A 100 mm slide body travels 50 mm over a fixed block, and that block is your part. Measure heights from its seat and lengths from the line of its two fixing screws, positive toward the motor.

The body's dovetail socket has 60 degree flanks: 23.1 mm wide at height 4, 30 mm at 10, roof at 12. One flank is an acetal gib, set by screws. The seat is a slotted face with a 6 mm wide slot along the travel. Two M4 x 12 cap screws go into nuts below, 7.5 mm either side of the middle.

An M6 screw runs at height 4. A 7 mm stop washer on its tip enters the block from behind. The feed nut is an upright barrel, 8.5 mm high and 17.98 mm across up to height 5, slightly tapered above, centred at +13.5; an M3 set screw from above closes it on the thread.

At -25 a fixed module begins, level with the seat, and your part moves past it; at +26 there is a turning collar at the end of the travel, 10 mm across with 0.3 mm chamfers; forced further, it stops against your part. Thrust reaches 1,300 N when a pupil forces the crank. Dusty, lightly oiled. Quantity: 1,000 a year.

Length steadies the slide, so the block fills the space: from -24 to +25, with 1 mm left at each end. A forced collar stops on the front face, on a ring from 8.6 to 9.4 mm across: 1,300 N / 11.3 mm² = 115 MPa, below the 160 MPa or so at which 6063-T6 yields. The dovetail is a constant section, extruded in 6063-T6. Its ways are milled to 0.04 mm of play on each side and left bare, so they depend on the oil.

A tongue 5.8 mm wide and 1.5 mm high sits in the slot and keeps the block in line with the travel. The M4 heads are sunk below the top, because the slide's roof passes just above them.

The screw's passage is 8 mm, wide enough for the 7 mm washer, and countersunk at both mouths so that the washer cannot catch.

The nut's seat is an 18 mm bore from below, 8.7 mm deep. It traps the nut between block and base, so the nut needs no screws of its own. At full thrust the pressure is about 1,300 N / 47 mm² = 28 MPa beside the passage. The 3.3 mm roof above the seat takes the M3 thread.

CAD program (build123d, mm):

```python
"""Guide. z runs along the travel from the line of the fixing screws, positive toward the motor.
y points up, with the seat at y = -20; depths count down from y = 0."""

import math
from build123d import *

M4_CLEAR = 4.5
M4_SINK = 7.5
M4_SINK_H = 4.3
LEAD_IN = 0.3
ROOF, WAY_WIDEST, WAY_FOOT = 8, 10, 16
WAY_HALF, WAY_ANGLE, WAY_PLAY = 15, 60, 0.04
WAY_LEAN = math.tan(math.radians(90 - WAY_ANGLE))
SLIDE_STACK = 20
SLIDE_SCREW = 16
CARRIAGE_BACK = 24  # the block ends 1 short of the fixed module
GUIDE_FRONT, GUIDE_SCREW, GUIDE_BORE = 25, 7.5, 8  # the stop washer runs into the bore from behind
TONGUE_W, TONGUE_H = 5.8, 1.5
FEED_NUT_D = 18
FEED_NUT_H = 8.5
FEED_NUT_AT = 13.5
FEED_NUT_ROOM = 0.2
UP = (Align.CENTER, Align.CENTER, Align.MIN)
DOWN = (Align.CENTER, Align.CENTER, Align.MAX)
CUT = Mode.SUBTRACT


def flank(depth):
    """Half the dovetail's width at that depth."""
    return WAY_HALF - (depth - WAY_WIDEST) * WAY_LEAN


def male_way(base, stock=0.0):
    """The right half of the dovetail, from its base up to its top."""
    neck, half, bevel = flank(WAY_FOOT) - WAY_PLAY, WAY_HALF - WAY_PLAY, WAY_WIDEST - ROOF
    pad = [(neck + stock * (1 + WAY_LEAN), stock - WAY_FOOT), (half + stock * (1 - WAY_LEAN), -WAY_WIDEST - stock)] if stock else []
    return [(neck, -base), (neck, -WAY_FOOT), *pad, (half, -WAY_WIDEST), (half - bevel - stock, stock - ROOF - WAY_PLAY)]


def guide_section(stock=0.0):
    right = [(TONGUE_W / 2, -SLIDE_STACK - TONGUE_H), (TONGUE_W / 2, -SLIDE_STACK), *male_way(SLIDE_STACK, stock)]
    with BuildSketch() as section:
        Polygon(*right, *[(-x, y) for x, y in right[::-1]], align=None)
    return section.sketch


def across(x, y, z, way):
    """A place whose z points along the given way."""
    return Location(Plane((x, y, z), z_dir=way))


GUIDE_SEAT = ROOF + M4_SINK_H + 0.2  # depth of the screw heads' seats

with BuildPart() as guide:
    with BuildSketch(Plane.XY.offset(GUIDE_FRONT)):
        add(guide_section())
    extrude(amount=-GUIDE_FRONT - CARRIAGE_BACK)
    with Locations((0, -SLIDE_SCREW, GUIDE_FRONT), across(0, -SLIDE_SCREW, -CARRIAGE_BACK, (0, 0, -1))):
        CounterSinkHole(GUIDE_BORE / 2, GUIDE_BORE / 2 + LEAD_IN, counter_sink_angle=90)
    with Locations(*[across(x, -ROOF, 0, (0, 1, 0)) for x in (-GUIDE_SCREW, GUIDE_SCREW)]):
        CounterBoreHole(M4_CLEAR / 2, M4_SINK / 2, GUIDE_SEAT - ROOF)
    with Locations(across(0, -SLIDE_STACK, FEED_NUT_AT, (0, 1, 0))):  # the nut's seat
        Cylinder(FEED_NUT_D / 2, FEED_NUT_H + FEED_NUT_ROOM, align=UP, mode=CUT)
        with Locations((0, 0, LEAD_IN)):
            Cone(FEED_NUT_D / 2 + LEAD_IN + TONGUE_H, FEED_NUT_D / 2, LEAD_IN + TONGUE_H, align=DOWN, mode=CUT)
        Cylinder(1.5, SLIDE_STACK, align=UP, mode=CUT)  # M3, for the set screw that closes the nut's slit

result = guide.part
```
